One sliding piece turns a gripper piston's stroke into the inward pull and outward push of three jaws. Heights run from its underside, jaws closed.
- Jaws at 90°, 210° and 330°, axis at height 3. Each has an oblique T-slot, 33.7° from the centre axis and leaning outward going up: head room 10.5 × 4.22 mm, neck 6 mm, lips 3.39 mm. The head's outer face crosses the jaw axis at radius 23.5. When open, only 8.5 mm of height is engaged.
- Chamber: roof at 15, arm slots 11 mm wide to radius 32.5, guide flats at radius 8.74, at 30°, 150° and 270°. It travels 12 mm down, with 13.3 free.
- 16 mm bush from 20.7 to 30.7; ring seal at 18.3.
- Piston seat, 16 mm, ends at 47; M6 screw enters 24.3 mm, the last 21 mm against the piston's closing springs; 2 mm pin at radius 5.5, 90°.
- Pull 2,220 N. Greased; 500 a year.

A pull of 2,220 N is 740 N an arm, or 740 / sin 33.7° = 1,334 N square to the slope. At the open end it bears on two strips, 2 mm wide and 10.2 mm long: 33 MPa, sliding. That calls for a hard surface, so the piece is 16MnCr5, turned, milled to a star, case hardened and ground on stem, hub and hooks.

Each arm ends in a T-head, 10 mm wide and 4 mm thick on a 5.5 mm neck, so it drives its jaw both ways. Above height 9.75 the 56 mm outside diameter trims the head, to about 1 mm thick at the top. It has 0.11 mm of play on each face of the slot.

The stem is 15.95 mm and runs in the bush. A bush alone would leave the hooks overhung, so three flats on the hub, at 8.7 mm, run on the chamber's guides with 0.04 mm of play, level with the hooks. The M6 thread is 26 mm deep, which leaves 1.7 mm beyond the screw. A reamed hole holds the pin.

The part in FreeCAD (millimetres):

```python
"""Wedge. Its origin is the centre of its underside; JAW_H, WEDGE_H, BOSS_H and PISTON_H count from the gripper's palm face, 16 mm lower."""

from math import atan, cos, degrees, hypot, radians, sin
import FreeCAD as App
import Part
from FreeCAD import Vector

JAW_H = 19
JAW_ANGLES = (90, 210, 330)
JAW_STROKE = 8
PISTON_STROKE = 12
WEDGE_ANGLE = degrees(atan(JAW_STROKE / PISTON_STROKE))
LEAD_IN = 0.3
PITCH = {2: 0.4, 3: 0.5, 4: 0.7, 5: 0.8, 6: 1}  # ISO 261 coarse threads
RUN_OUT = 2  # pitches of core hole under a blind thread
REAM_STOCK, REAM_ROOM = 0.2, 0.8  # the drilled hole under a reamed one is so much smaller and deeper
BORE_LEAD = (0.4, 1)  # radial and axial, for the seals
STEM_D = 16
STEM_PLAY = 0.05
BOSS_H = 47
HOOK_R = 23.5  # where the outer slope crosses the jaw axis
HOOK_W, HOOK_T, NECK_W, LIP_T = 10, 4, 5.5, 3.5
LIP_PLAY = 0.5
WEDGE_D, WEDGE_T, WEDGE_H, HOOK_LEAD = 56, 14.5, 16, 0.5
HUB_R, HUB_BLEND = 8.7, 4.1
STEM_SEAT, STEM_THREAD = 4, 26  # the piston screw takes hold before the springs do, and lets go after them
PIN_D = 2
PIN_L = 6
PIN_PROUD = 2
PIN_R = 5.5
BOSS_ROOM_DEPTH = 9.5
PISTON_H = BOSS_H - BOSS_ROOM_DEPTH + PISTON_STROKE
STEM_TOP = PISTON_H + BOSS_ROOM_DEPTH + STEM_SEAT - WEDGE_H


def polar(r, angle, across=0):
    a = radians(angle)
    return (r * cos(a) - across * sin(a), r * sin(a) + across * cos(a))


def hook_plane(angle, r, height):
    """Square to a wedge hook: x across it, y out of its outer slope, z down along it."""
    slope = radians(WEDGE_ANGLE)
    x_dir = Vector(*polar(0, angle, 1), 0)
    z_dir = Vector(*polar(-sin(slope), angle), -cos(slope))
    return App.Placement(Vector(*polar(r, angle), height), App.Rotation(x_dir, z_dir.cross(x_dir), z_dir, "ZXY"))


def hole(part, at, d, depth, mouth=0):
    part = part.cut(Part.makeCylinder(d / 2, depth, at - Vector(0, 0, depth)))
    if mouth:
        part = part.cut(Part.makeCone(d / 2, d / 2 + mouth, mouth, at - Vector(0, 0, mouth)))
    return part


def core_depth(size, thread):
    return thread + RUN_OUT * PITCH[size]


def tapped(part, at, size, thread):
    part = hole(part, at, size - PITCH[size], core_depth(size, thread))
    return hole(part, at, size, thread)


def reamed(part, at, d, depth):
    part = hole(part, at, d - REAM_STOCK, depth + REAM_ROOM)
    return hole(part, at, d, depth, LEAD_IN)


def three_arms(half, web, reach, blend, height):
    """Three arms, and the flat webs that blend into them."""
    root = (web - half * sin(radians(60))) / cos(radians(60))
    points = [Vector(*polar(r, a, t), 0) for a in JAW_ANGLES for r, t in ((root, -half), (reach, -half), (reach, half), (root, half))]
    arms = Part.Face(Part.makePolygon(points + points[:1])).extrude(Vector(0, 0, height))
    roots = [
        e for e in arms.Edges
        if abs(e.CenterOfMass.z - height / 2) < 0.01 and hypot(e.CenterOfMass.x, e.CenterOfMass.y) < reach / 2
    ]
    return arms.makeFillet(blend, roots)


def turned(r, bottom, top, lead):
    """A turned piece with a lead, radial and axial, around its top."""
    radial, axial = lead
    body = Part.makeCylinder(r, top - axial - bottom, Vector(0, 0, bottom))
    return body.fuse(Part.makeCone(r, r - radial, axial, Vector(0, 0, top - axial)))


stem, tip = (STEM_D - STEM_PLAY) / 2, WEDGE_D / 2
wedge = three_arms(HOOK_W / 2, HUB_R, WEDGE_D, HUB_BLEND, WEDGE_T)
wedge = wedge.common(turned(tip, 0, WEDGE_T, (HOOK_LEAD, HOOK_LEAD)))

# On each arm an outer slope and two grooves leave a T-head
groove = LIP_T + LIP_PLAY
cutters = [Part.makeBox(2 * HOOK_W, HOOK_W, 4 * WEDGE_T, Vector(-HOOK_W, 0, -2 * WEDGE_T))]
for x in (-NECK_W / 2 - HOOK_W, NECK_W / 2):
    cutters.append(Part.makeBox(HOOK_W, groove, 4 * WEDGE_T, Vector(x, -HOOK_T - groove, -2 * WEDGE_T)))
for a in JAW_ANGLES:
    matrix = hook_plane(a, HOOK_R, JAW_H - WEDGE_H).toMatrix()
    for cutter in cutters:
        wedge = wedge.cut(cutter.transformed(matrix))

wedge = wedge.fuse(turned(stem, WEDGE_T, STEM_TOP, BORE_LEAD)).removeSplitter()
wedge = tapped(wedge, Vector(0, 0, STEM_TOP), 6, STEM_THREAD)
wedge = reamed(wedge, Vector(0, PIN_R, STEM_TOP), PIN_D, PIN_L - PIN_PROUD)

result = wedge
Part.show(result)
```
